The ball store of a table tennis launcher sits on a round tub, behind an upright column. Players look through it to see what is left, pour balls in from above, and lift the whole launcher by its rim.

Datum: the tub's axis, at the height of the tub's rim. Angles: 0° right, 90° rear.

- 120 balls of 40 mm need 7.3 litres; the funnel below holds 1.9 of these.
- Tub rim: radius 133.9 outside, 131.6 inside.
- Funnel rim: flat, 5.5 mm below the datum. Screw holes for 2.9 mm screws on a 124.7 mm radius, at -35°, 30°, 90°, 150° and 215°.
- Column: its side faces run parallel to the rays at -50° and 230°, 2.7 mm in front of them at the datum and 4.1 mm at the column's top, 151 mm up. Lips on it cover the store's ends from radius 136.4 outward.
- Lifting load: 38 N, possibly all at one screw.
- 10,000 a year.

Seeing the balls calls for a clear wall, and lifting by the rim calls for a tough one. Polycarbonate gives both, here smoked and moulded in a polished tool.

The wall is 3 mm thick and rises to the column's top, 151 mm above the tub. It widens from 133.9 to 135.3 mm radius, which is the draft for the core and still stays inside the column's lips. With the column's share taken off, it encloses about 7 litres, more than the 5.4 it has to hold. The front is open, and the ends stop 0.3 mm from the column's faces.

A skirt, 5 mm deep, drops into the tub's rim with 0.3 mm of play and centres the hopper. Inside it five lugs, 12 mm wide and 3 mm thick, lie on the funnel's rim and take the screws.

With 38 N on one lug, the 2.1 mm skirt sees 38 x 5.4 / (12 x 2.1² / 6) = 23 MPa, which polycarbonate carries easily.

The part in build123d (millimetres):

```python
"""Hopper. z = 0 is the ground under the launcher, 218 mm below the tub's rim."""

import math
from functools import cache
from build123d import *

WALL = 2.5
DRAFT = 0.6  # degrees, on deep walls and bosses
PLAY = 0.3  # between mouldings
CLEAR_D = 3.2
BASE_Z = 8
SEAM_Z = 218
TOP_Z = 369
WAIST_R = 133.9
HOPPER_R = 135.3
HOPPER_WALL, HOPPER_SKIRT = 3, 5
HOPPER_LUG_W, HOPPER_LUG_T = 12, 3  # the rim screws hold the hopper by these
FLANGE_Z = 210
FUNNEL_TOP = FLANGE_Z + WALL
RIM_SCREW_R, RIM_SCREW_ANGLES = 124.7, (-35, 30, 90, 150, 215)
SEAM_ANGLE = 40  # from the front to where tub and hopper meet the column
SEAM_ASIDE = (1.8, -1.6)
SEAM_LIP = 2.5


def polar(radius, angle, centre=(0, 0)):
    return centre[0] + radius * math.cos(math.radians(angle)), centre[1] + radius * math.sin(math.radians(angle))


def turned(points, angle=360):
    """A section of (radius, z) points, revolved about z."""
    with BuildPart() as body:
        with BuildSketch(Plane.XZ):
            Polygon(*points, align=None)
        revolve(axis=Axis.Z, revolution_arc=angle)
    return body.part


def lean(pair, z):
    return pair[0] + (pair[1] - pair[0]) * (z - BASE_Z) / (TOP_Z - BASE_Z)


def seam(out, aside):
    """A point out from the tub's middle along the right seam, and aside from it toward the rear."""
    return polar(aside, SEAM_ANGLE, polar(out, SEAM_ANGLE - 90))


def both_sides(points):
    return [*points, *[(-x, y) for x, y in reversed(points)]]


@cache
def column_gap(z0, z1):
    """The opening that tub and hopper leave for the column."""
    way = Vector(0, (lean(SEAM_ASIDE, z1) - lean(SEAM_ASIDE, z0)) / math.sin(math.radians(SEAM_ANGLE)), z1 - z0)
    with BuildPart() as gap:
        with BuildSketch(Plane.XY.offset(z0)):
            Polygon(*both_sides([seam(out, lean(SEAM_ASIDE, z0) - SEAM_LIP + PLAY) for out in (200, 100)]), align=None)
        extrude(amount=way.length, dir=way.normalized())
    return gap.part


RIM_SCREWS = [polar(RIM_SCREW_R, angle) for angle in RIM_SCREW_ANGLES]


def hopper_room():
    inner = WAIST_R - HOPPER_WALL
    return turned([(0, FUNNEL_TOP), (inner - 1.9, FUNNEL_TOP), (inner - 1.8, SEAM_Z + 2), (inner, SEAM_Z + 5), (HOPPER_R - HOPPER_WALL, TOP_Z), (0, TOP_Z)])


skirt = WAIST_R - WALL - 0.1
with BuildPart() as hopper:
    add(turned([(0, SEAM_Z - HOPPER_SKIRT), (skirt - 0.3, SEAM_Z - HOPPER_SKIRT), (skirt, SEAM_Z), (WAIST_R, SEAM_Z), (HOPPER_R, TOP_Z), (0, TOP_Z)]))
    add(hopper_room(), mode=Mode.SUBTRACT)
    add(column_gap(FLANGE_Z, TOP_Z + 1), mode=Mode.SUBTRACT)
    with BuildSketch(Plane.XY.offset(FUNNEL_TOP)):  # lugs on the funnel's rim
        with Locations(*[Location(place, angle) for place, angle in zip(RIM_SCREWS, RIM_SCREW_ANGLES)]):
            RectangleRounded(2 * (skirt - 1.2 - RIM_SCREW_R), HOPPER_LUG_W, 1)
            Circle(CLEAR_D / 2, mode=Mode.SUBTRACT)
    extrude(amount=HOPPER_LUG_T, taper=DRAFT)

result = hopper.part
```
